Two folding blades have to be held on top of a drone's motor by this lower half of the propeller hub. From the motor's axis, its flat top has a 10 mm pilot, 3 mm high, and four M4 threads at 7 mm by 7 mm. Each blade turns on an 8 mm bush with an M5 screw, 28 mm from the axis. The blade's root is round, with a radius of 13.8 mm about that pivot, and has straight flanks 13.8 mm either side of it. A flat cap lies over the roots and must be held 8.3 mm above the face they turn on. At 3,900 rpm each blade pulls outward with 2.5 kN; the pair lifts with 160 N and takes up to 6 N m. Folded 90° either way, a blade must come to rest against the hub. The yearly need is 900.

The outward pull of 2.5 kN per blade governs, so the hub is milled from 7075 and anodised. The base is a 9 mm plate with round ends, 82 x 26 mm. Across a pivot's M5 hole it has (26 - 5) x 9 = 189 mm², so the whole pull makes 13 MPa of tension. It acts 8.7 mm above the plate's middle, which adds at most 77 MPa of bending. The M5 thread runs through the full 9 mm.

A block in the middle rises 8.3 mm and carries the cap, so the screws clamp metal on metal and the blades stay free. Its sides stand 14.15 mm from the axis, 0.05 mm from the flank of a folded root, and so they are the stop. Scallops of 14.35 mm radius about the pivots leave 0.55 mm for the round root to swing past.

A 10 mm bore centres the hub on the motor's pilot. Four 4.5 mm holes take the M4 screws from the cap down to the motor.

CAD program (build123d, mm):

```python
"""Hub base."""

from build123d import *

Z = Vector(0, 0, 1)
SIDES = (1, -1)
PITCH = {2.5: 0.45, 3: 0.5, 4: 0.7, 5: 0.8, 6: 1, 10: 1.5}
CLEAR = {2.2: 2.5, 2.5: 2.9, 3: 3.4, 4: 4.5, 5: 5.5, 6: 6.6, 10: 11}
HUB_W = 26
HUB_T = 9
PIVOT_Y = 28
HUB_SCREW = 7
HUB_PILOT = 10
ROOT_T = 6.5
ROOT_R = 13.8
WASHER_T = 0.8
ROOT_ROOM = 0.55
BLADE_PLAY = 0.2
BLADE_GAP = ROOT_T + 2 * WASHER_T + BLADE_PLAY


def corners(x, y):
    return [(a * x, b * y) for a in SIDES for b in SIDES]


def hole(at, along, d, depth, **more):
    return {"at": tuple(Vector(at)), "along": tuple(Vector(along)), "d": d, "depth": depth, **more}


def tapped(at, along, size, thread, depth=None):
    return hole(at, along, round(size - PITCH[size], 2), depth or thread + 3 * PITCH[size], tap=size, tap_depth=thread)


def drill(holes):
    """Cuts holes in the part that is being built."""
    cuts = [(h, h.get("ream", h["d"]), h["depth"]) for h in holes] + [(h, h["tap"], h["tap_depth"]) for h in holes if "tap" in h]
    add([Solid.make_cylinder(d / 2, depth + 0.5, Plane(Vector(h["at"]) - Vector(h["along"]) * 0.5, z_dir=h["along"])) for h, d, depth in cuts], mode=Mode.SUBTRACT)


def rod(d, start, end, way=Z, at=(0, 0, 0), mode=Mode.ADD):
    """Adds or cuts a cylinder from start to end along a line."""
    add(Solid.make_cylinder(d / 2, end - start, Plane(Vector(at) + way * start, z_dir=way)), mode=mode)


def slab(xs, ys, zs, mode=Mode.ADD):
    add(Solid.make_box(xs[1] - xs[0], ys[1] - ys[0], zs[1] - zs[0], Plane((xs[0], ys[0], zs[0]))), mode=mode)


HUB_SCREWS = corners(HUB_SCREW, HUB_SCREW)
PIVOTS = [(0, b * PIVOT_Y) for b in SIDES]
STOP_Y = PIVOT_Y - ROOT_R - 0.05
HUB_HOLES = [hole((x, y, HUB_T + BLADE_GAP), -Z, CLEAR[4], HUB_T + BLADE_GAP) for x, y in HUB_SCREWS] + [tapped((x, y, HUB_T), -Z, 5, HUB_T + 2, HUB_T + 4) for x, y in PIVOTS]


def hub_plan():
    with BuildSketch() as plan:
        SlotCenterToCenter(2 * PIVOT_Y, HUB_W, rotation=90)
    return plan.sketch


plan = hub_plan()
with BuildPart() as base:
    extrude(plan, HUB_T)
    slab((-HUB_W / 2, HUB_W / 2), (-STOP_Y, STOP_Y), (HUB_T, HUB_T + BLADE_GAP))  # stops the folded blades
    for x, y in PIVOTS:
        rod(2 * (ROOT_R + ROOT_ROOM), HUB_T, HUB_T + BLADE_GAP, at=(x, y, 0), mode=Mode.SUBTRACT)
    rod(HUB_PILOT, 0, HUB_T + BLADE_GAP, mode=Mode.SUBTRACT)
    drill(HUB_HOLES)

result = base.part
```
